This is the left half of a small airplane's fin, glued to the right half on the middle plane. Distances are aft of, and above, the point where the fin's 4 mm spar meets the boom's axis; the spar leans back 38 degrees from vertical. Both halves close round an 11.6 mm socket from 31 ahead to 18 aft, with clamping lugs below it, 22 ahead. The 8 mm boom enters it from ahead, and a 7 mm branch of it holds the spar up to 24 along the spar's line; the spar ends 122 along.

The rudder's axis starts 61 aft at boom height and leans back 28 degrees. Its hinge points lie 14, 36 and 72 up, with legs 2 mm thick and 12.5 long; it swings 25 degrees each way. A servo, 34 to 54 aft and 18 to 35 up, reaches 0.8 into this half and is fitted from the right; its connector lies just below it, down to 11 up, and reaches as far in. The tailplane's saddle lies on top, 99 up, with 6 mm bosses 64 and 90 aft, 7 deep. Its fork, 6.6 mm wide over both prongs, straddles the spar 69 to 82 aft, 11 deep, and the tailplane's connector, 7.6 by 2.6 mm, sits 98.5 aft, 7 deep. Leads run from the socket to servo and saddle. The fin takes 5 N sideways and slides on grass at each landing. Make 3,000 a year.

Everything inside this fin lies on or near the middle plane, so two moulded foam halves can close round it, with the mould parted at the glue face. Socket, spar, bosses and hinge legs each get half a seat, with about 0.1 mm on the diameter for glue.

The spar carries the side load: 5 N halfway up, 61 mm along it, is 0.305 N m, or about 57 MPa if the tube is bored 2.5 mm. The foam therefore only gives shape, and the fin is about 15 mm thick at the bottom and 13.5 mm at the top over both halves.

Above the boom the leads run in a hollow 2.7 mm deep, and on to the saddle in a shallower groove. Since the servo enters from the right, this half needs only a shallow recess for it and its outer face stays whole there. The rear face falls back by 18 degrees from the hinge line to let the rudder swing. At the bottom a skid reaches 33 mm below the boom's axis and takes the wear of landing. It is 5.5 mm wide in this half and narrows outward, so it leaves the mould.

The part in build123d (millimetres):

```python
"""Fin left.

x runs left from the glue face, y aft from the airplane's nose, z up from its belly.
The spar meets the boom's axis at y 585, z 70.
"""

import functools
import math
from build123d import *

AXIS_Z = 70  # thrust line and boom
FOAM_DRAFT = 1.5
PLAY = 0.1  # glue gap round what is set in foam
LAND = 3  # trailing edges that the beads can fill
RUDDER_HINGES = (84, 106, 142)
FLAT_RUN = 8
TAIL_SCREWS_Y = (649, 675)
SERVO_PLUG_Y, SERVO_PLUG = 683.5, (7.6, 2.6)  # servo plug, three pins at 2.54
FIN = [(66, 553, 643.5, 674, 14.5), (169, 639.5, 698, 728.5, 13.5)]
RUDDER_T, RUDDER_THROW, RUDDER_HORN_Z = 8.5, 25, 110
RUDDER_Z = (75.5, 167)
RUDDER_GAP = 2.4
BULLET = [(547.5, 7, 63, 70, 77, 0, 0.6), (552, 9, 61, 70, 79, 0.3, 0.7), (560, 11.5, 58.5, 70, 81, 0.5, 0.75), (578, 12, 57.5, 70, 81.5, 0.5, 0.75),
          (610, 11.5, 58, 70, 81.5, 0.5, 0.75), (650, 9.5, 60, 69, 80, 0.3, 0.7), (680, 6.5, 62, 68, 74, 0, 0.65), (687, 3, 64, 67, 70, 0, 0.6)]
SKID, SKID_HALF = [(566, 62), (572, 56), (630, 37.3), (635, 37.3), (663, 49), (679, 51), (679, 66)], 5.5
SADDLE_T = 1.5
SADDLE_BOSS, SADDLE_FORK = (6, 7), (654, 667, 11)  # diameter, length; front, rear, depth
SOCKET_Y = (554, 603)
SOCKET_D = 11.6
TAIL_SCREW_AT, LUG_X, LUG_HALF = (563, 63.2), (-4.6, 5.6), 3.6  # the pinch screw's y and z; the lugs' outer faces
SOCKET_L = 8.5
FIN_SPAR_Y, FIN_SPAR_RAKE, FIN_SPAR_D, FIN_SPAR_RUN, BRANCH = 585, 38, 4, (8, 122), (7, 24)
FIN_HOLLOW = [(617, 72), (637, 72), (637, 105), (645, 117), (663, 150), (654, 150), (629, 117), (629, 81.5), (617, 81.5)]
BULLET_HOLLOW, FIN_LEAD = (606.5, 640, 15.5, 12.5), [(658, 146.5), (667, 153.5), (685, 162)]  # front, rear, diameters
HINGE_D = 2
HINGE_LEG = 12.5
HINGE_GAP = 0.4
HINGE_BEVEL = 18
HINGE_HOLE = (HINGE_D + PLAY, HINGE_LEG, 4.6)  # diameter, depth, countersink
ARM, ARM_T, HORN, HORN_T, ROD_CENTRES = 14, 1.5, 15, 2.4, 44
HORN_SPIKE = (9, 15, 2.4)
PAD = (18, 6, 24, 1)  # width, front, rear, height
BALL_L = 3.6
ROD_SEAT = 5
SERVO_X, SERVO_T, SERVO_Z, SERVO_LUG = (-5, 15), 8.2, (-21.5, -4.5), (3.5, -9.5, -8.3)  # 4.3 g servo, about its shaft; lug: reach, underside, top
MICRO_PLUG = (6.5, 3.4, 7)
LEAD_ROOM = 7
BOOM_D = 8
BOOM_BORE = 6


def block(x0, x1, y0, y1, z0, z1):
    return Solid.make_box(x1 - x0, y1 - y0, z1 - z0, Plane(origin=(x0, y0, z0)))


def rod(a, b, d, d_end=None):
    way = Vector(b) - Vector(a)
    plane = Plane(origin=a, z_dir=way)
    return Solid.make_cone(d / 2, d_end / 2, way.length, plane) if d_end else Solid.make_cylinder(d / 2, way.length, plane)


def slope(degrees):
    return math.tan(math.radians(degrees))


def rectangle(u0, u1, v0, v1):
    return [(u0, v0), (u1, v0), (u1, v1), (u0, v1)]


def centred(u, v, length, width):
    return rectangle(u - length / 2, u + length / 2, v - width / 2, v + width / 2)


def grown(outline, by):
    """The outline with each side moved outward."""
    points = [Vector(*p) for p in outline]
    turn = math.copysign(1, sum(a.cross(b).Z for a, b in zip(points, points[1:] + points[:1])))
    normals = [(b - a).normalized().cross(Vector(0, 0, turn)) for a, b in zip(points, points[1:] + points[:1])]
    moved = [p + (m + n) * (by / (1 + m.dot(n))) for p, m, n in zip(points, normals[-1:] + normals, normals)]
    return [(p.X, p.Y) for p in moved]


def wire(plane, outline, radius=0):
    line = Wire.make_polygon([(u, v, 0) for u, v in outline])
    return plane * (line.fillet_2d(radius, line.vertices()) if radius else line)


def prism(plane, outline, start, end, draft=0, radius=0):
    """The outline at start, carried along the plane's normal to end; with draft it shrinks on the way."""
    if not draft:
        return Solid.extrude(Face(wire(plane.offset(start), outline, radius)), plane.z_dir * (end - start))
    small = grown(outline, -abs(end - start) * slope(draft))
    return Solid.make_loft([wire(plane.offset(start), outline, radius), wire(plane.offset(end), small, radius)], ruled=True)


def ridged(plane, outline, reach, draft):
    """The outline carried both ways from the plane, shrinking by the draft."""
    small = grown(outline, -reach * slope(draft))
    return Solid.make_loft([wire(plane.offset(-reach), small), wire(plane, outline), wire(plane.offset(reach), small)], ruled=True)


def even(rows, count):
    """Rows at even steps, on curves that pass through the given ones and never overshoot them."""
    steps = [b[0] - a[0] for a, b in zip(rows, rows[1:])]
    rates = [[(v - u) / h for u, v in zip(a, b)] for a, b, h in zip(rows, rows[1:], steps)]
    slopes = [rates[0], *([2 * p * q / (p + q) if p * q > 0 else 0 for p, q in zip(a, b)] for a, b in zip(rates, rates[1:])), rates[-1]]
    out = []
    for i in range(count):
        s, k = i * sum(steps) / (count - 1), 0
        while k < len(steps) - 1 and s > steps[k]:
            s, k = s - steps[k], k + 1
        t, h = s / steps[k], steps[k]
        out.append([(1 + 2 * t) * (1 - t) ** 2 * a + t * (1 - t) ** 2 * h * p + t * t * (3 - 2 * t) * b + t * t * (t - 1) * h * q
                    for a, b, p, q in zip(rows[k], rows[k + 1], slopes[k], slopes[k + 1])])
    return out


def oval(y, half, bottom, mid, top, crisp, belly, sides):
    """A section across a pod-like body: round, or flat-roofed with a crisp shoulder."""
    round_roof, crisp_roof = [(0.33, 1), (0.63, 0.86), (0.86, 0.63), (1, 0.33)], [(0.68, 1), (0.79, 0.99), (0.84, 0.92), (1, 0.55)]
    roof = [(u + crisp * (p - u), v + crisp * (q - v)) for (u, v), (p, q) in zip(round_roof, crisp_roof)]
    lean, edges = slope(FOAM_DRAFT) * half, []
    for s in sides:
        edges.append(Edge.make_bezier((0, y, top), *[(s * u * half, y, mid + v * (top - mid - lean * u)) for u, v in roof], (s * half, y, mid)))
        edges.append(Edge.make_bezier((s * half, y, mid), (s * half, y, mid - belly * (mid - bottom)), (s * belly * half, y, bottom + lean * belly),
                                      (0, y, bottom)))
    return Wire(edges + [Edge.make_line((0, y, bottom), (0, y, top))] * (len(sides) == 1))


def body(rows, count, sides=(1, -1)):
    return Solid.make_loft([oval(*r, sides) for r in even(rows, count)])


def tail_foil(at, le, hinge, te, thick, at_hinge, sides=(1, -1)):
    """A symmetric tail section, with flat flanks from just ahead of the hinge. at(y, h) gives its points."""
    taper = (at_hinge - LAND) / 2 / (te - hinge)
    flat, edges = hinge - FLAT_RUN, []
    high, run = at_hinge / 2 + FLAT_RUN * taper, flat - le
    for s in sides:
        edges.append(Edge.make_bezier(at(le, 0), at(le, s * 0.45 * thick), at(le + 0.25 * run, s * 0.6 * thick),
                                      at(flat - 0.45 * run, s * (high + 0.45 * run * taper)), at(flat, s * high)))
        edges.append(Edge.make_line(at(flat, s * high), at(te, s * LAND / 2)))
    far = -LAND / 2 if len(sides) == 2 else 0
    edges.append(Edge.make_line(at(te, LAND / 2), at(te, far)))
    return Wire(edges + [Edge.make_line(at(te, 0), at(le, 0))] * (len(sides) == 1))


def between(rows, at, column):
    """A column of the rows, at a place between two of them."""
    a, b = next(((a, b) for a, b in zip(rows, rows[1:]) if at <= b[0]), rows[-2:])
    return a[column] + (b[column] - a[column]) * (at - a[0]) / (b[0] - a[0])


class Control:
    """A control surface's hinge, horn, servo and pushrod.

    a, b: the ends of the hinge's axis; points: where its hinge points lie; middle: the normal of the surface's middle plane.
    foot: where the horn's face meets the hinge; out: that face's normal; aft: along the horn.
    shaft, arm: where the servo's shaft and arm point; inward: how much nearer to the skin the servo's ball lies; side: the arm's side that it is on.
    """

    def __init__(self, a, b, points, middle, foot, out, aft, shaft, arm, inward, side, throw):
        self.a, self.b, self.throw = a, b, throw
        self.axis, self.out, self.shaft, self.arm = (b - a).normalized(), out.normalized(), shaft.normalized(), arm.normalized()
        aft = (aft - self.out * aft.dot(self.out)).normalized()
        self.horn = Plane(foot, aft.cross(self.out), self.out)
        self.horn_pin = self.horn.x_dir * math.copysign(1, self.horn.x_dir.dot(self.shaft))
        along = self.axis * math.copysign(1, middle.cross(self.axis).Y)
        self.hinge = Plane(a + self.axis * (foot - a).dot(self.axis), along, middle)
        self.points = [Plane(at, along, middle) for at in points]
        self.horn_ball = foot + self.out * HORN + self.horn_pin * ((HORN_T + BALL_L) / 2)
        stream = self.shaft.cross(self.arm)
        stream *= math.copysign(1, stream.Y)
        self.arm_ball = self.horn_ball - self.arm * inward - stream * math.sqrt(ROD_CENTRES ** 2 - inward ** 2)
        self.hub = self.arm_ball - self.shaft * (side * (ARM_T + BALL_L) / 2) - self.arm * ARM
        self.servo = Plane(self.hub, stream, self.shaft)
        self.lever = Plane(self.hub, self.arm, self.shaft)
        pull = (self.horn_ball - self.arm_ball).normalized()
        self.rod = Plane(self.arm_ball + pull * ROD_SEAT, z_dir=pull)
        ends = [(self.arm_ball, self.shaft * side, pull), (self.horn_ball, self.horn_pin, -pull)]
        self.balls = [Plane(at, z_dir=pin) for at, pin, way in ends]
        self.cups = [Plane(at, way, pin - way * pin.dot(way)) for at, pin, way in ends]
        self.lead = self.servo.from_local_coords((SERVO_X[1] - 3, 0, SERVO_Z[0]))
        floor = self.hub + self.shaft * (SERVO_Z[0] - LEAD_ROOM / 2) - self.arm * ((SERVO_T - MICRO_PLUG[1]) / 2)
        self.plug = Plane(floor - stream, self.shaft, stream)
        self.bend = floor + stream * (SERVO_X[0] + 0.8)  # where the lead from the airframe turns into the plug's room

    def wedge(self, sign):
        """All that lies aft of the fixed face (sign -1) or of the moving face (1) of the hinge's two V grooves."""
        apex, lip = sign * HINGE_GAP, sign * (HINGE_GAP + 25 * slope(HINGE_BEVEL))
        return self.hinge.location * prism(Plane.YZ, [(apex, 0), (lip, 25), (70, 25), (70, -25), (lip, -25)], -320, 320)

    def mouths(self, sign):
        """Where the hinge points' holes enter the fixed (sign -1) or the moving face (1), and their way."""
        return [(p.origin + p.y_dir * sign * HINGE_GAP, p.y_dir * sign) for p in self.points]

    def hinge_holes(self, sign):
        d, deep, wide = HINGE_HOLE
        return [rod(at, at + way * deep, d).fuse(rod(at - way * HINGE_GAP, at + way * (wide - d) / 2, wide + 2 * HINGE_GAP, d))
                for at, way in self.mouths(sign)]

    def servo_pocket(self, room=SERVO_X[1] - SERVO_X[0], depth=14):
        """The room for the servo and for its lead, open toward its arm."""
        (x0, x1), (z0, z1), (lug, lug0, lug1) = SERVO_X, SERVO_Z, SERVO_LUG
        below = [(x0, z0), (x1 - room, z0)] * (room < x1 - x0) + [(x1 - room, z0 - LEAD_ROOM), (x1, z0 - LEAD_ROOM)]
        outline = [*below, (x1, lug0), (x1 + lug, lug0), (x1 + lug, lug1), (x1, lug1), (x1, z1), (7, z1), (7, 3), (-7, 3), (-7, z1), (x0, z1),
                   (x0, lug1), (x0 - lug, lug1), (x0 - lug, lug0), (x0, lug0)]
        way = math.copysign(1, self.servo.x_dir.cross(self.shaft).dot(self.arm))
        return self.servo.location * prism(Plane.XZ, grown(outline, PLAY), -way * SERVO_T / 2, way * depth, -FOAM_DRAFT)

    def spike_slot(self):
        y0, y1, deep = HORN_SPIKE
        return self.horn.location * prism(Plane.XY, grown(rectangle(-HORN_T / 2, HORN_T / 2, y0, y1), PLAY), -deep - PLAY, 1, -3)

    def pad(self, thick, taper):
        """The raised pad opposite the horn, on a surface that is so thick at its hinge."""
        width, y0, y1, high = PAD
        face = Plane((0, 0, -thick), (1, 0, 0), (0, taper, -1))
        return self.horn.location * prism(face, rectangle(-width / 2, width / 2, -y1, -y0), -1, high, 35)


def rudder_control():
    a, b, horn, *points = (Vector(0, between(FIN, z, 2), z) for z in (*RUDDER_Z, RUDDER_HORN_Z, *RUDDER_HINGES))
    right, aft = Vector(-1, 0, 0), Vector(RUDDER_TAPER, 1, 0)
    return Control(a, b, points, right, horn + right * RUDDER_T / 2, (b - a).cross(aft), aft, Vector(0, 0, 1), right, 2, 1, RUDDER_THROW)


RUDDER_TAPER = (RUDDER_T - LAND) / 2 / (FIN[0][3] - FIN[0][2])
RUDDER = rudder_control()
SADDLE_Z = FIN[1][0] + SADDLE_T


def fin_skin(sides):
    return Solid.make_loft([tail_foil(lambda y, h: (h, y, z), *sizes, RUDDER_T, sides) for z, *sizes in FIN], ruled=True)


def on_fin_spar(run):
    return Vector(0, FIN_SPAR_Y + run * math.sin(math.radians(FIN_SPAR_RAKE)), AXIS_Z + run * math.cos(math.radians(FIN_SPAR_RAKE)))


def fin_rooms():
    """What the fin's halves close round: boom, socket, spar, saddle, leads and hinge points."""
    (y0, y1, deep), (front, rear, *bores) = SADDLE_FORK, BULLET_HOLLOW
    top, lugs = FIN[1][0], rectangle(TAIL_SCREW_AT[0] - LUG_HALF - 0.3, TAIL_SCREW_AT[0] + LUG_HALF + 0.3, 52, AXIS_Z)
    rooms = [rod((0, 540, AXIS_Z), (0, SOCKET_Y[0] + 1, AXIS_Z), BOOM_D + 0.3),
             rod((0, SOCKET_Y[0] - PLAY, AXIS_Z), (0, SOCKET_Y[1] + PLAY, AXIS_Z), SOCKET_D + PLAY),
             ridged(Plane.YZ, lugs, LUG_X[1] + 2 * PLAY, FOAM_DRAFT), ridged(Plane.YZ, FIN_HOLLOW, 2.7, FOAM_DRAFT),
             rod((0, SOCKET_Y[1], AXIS_Z), (0, front, AXIS_Z), BOOM_BORE), rod((0, front, AXIS_Z), (0, rear, AXIS_Z), *bores),
             ridged(Plane.YZ, centred(SERVO_PLUG_Y, SADDLE_Z, SERVO_PLUG[0] + 0.2, 2 * SOCKET_L + 0.2), SERVO_PLUG[1] / 2 + PLAY, FOAM_DRAFT),
             rod(on_fin_spar(0), on_fin_spar(BRANCH[1] + PLAY), BRANCH[0] + PLAY),
             rod(on_fin_spar(0), on_fin_spar(FIN_SPAR_RUN[1] + 0.5), FIN_SPAR_D + PLAY),
             ridged(Plane.YZ, rectangle(TAIL_SCREWS_Y[0], y1 + 0.3, top - deep - 0.3, top + 1), 3.5, FOAM_DRAFT)]
    rooms += [rod((0, y, top - SADDLE_BOSS[1] - 0.2), (0, y, top + 1), SADDLE_BOSS[0] + PLAY) for y in TAIL_SCREWS_Y]
    path = [Vector(y, z) for y, z in FIN_LEAD]
    ways = [(b - a).normalized() for a, b in zip(path, path[1:])]
    across = [(u + v).cross(Vector(0, 0, 1)) * (2 / (1 + u.dot(v))) for u, v in zip(ways[:1] + ways, ways + ways[-1:])]
    groove = [p + n for p, n in zip(path, across)] + [p - n for p, n in zip(path, across)][::-1]
    return [*rooms, ridged(Plane.YZ, [(p.X, p.Y) for p in groove], 1.4, FOAM_DRAFT), *RUDDER.hinge_holes(-1)]


@functools.cache
def fin_half():
    with BuildPart() as fin:
        add(fin_skin((1,)))
        add(body(BULLET, 24, (1,)))
        add(prism(Plane.YZ, SKID, 0, SKID_HALF, 20))
    return fin.part


half = fin_half()

y, z = TAIL_SCREW_AT
with BuildPart() as fin:
    add(half)
    add(RUDDER.wedge(-1) & block(-20, 20, 620, 760, RUDDER_Z[0] - RUDDER_GAP, 180), mode=Mode.SUBTRACT)
    for room in fin_rooms():
        add(room, mode=Mode.SUBTRACT)
    add(RUDDER.servo_pocket(), mode=Mode.SUBTRACT)
    add(prism(Plane.YZ, rectangle(y - 2.7, y + 2.7, 50, z + 2.7), LUG_X[0], -15, -FOAM_DRAFT, 2.5), mode=Mode.SUBTRACT)  # the pinch screw's way in, through the right half; it cuts nothing from this one

result = fin.part
```
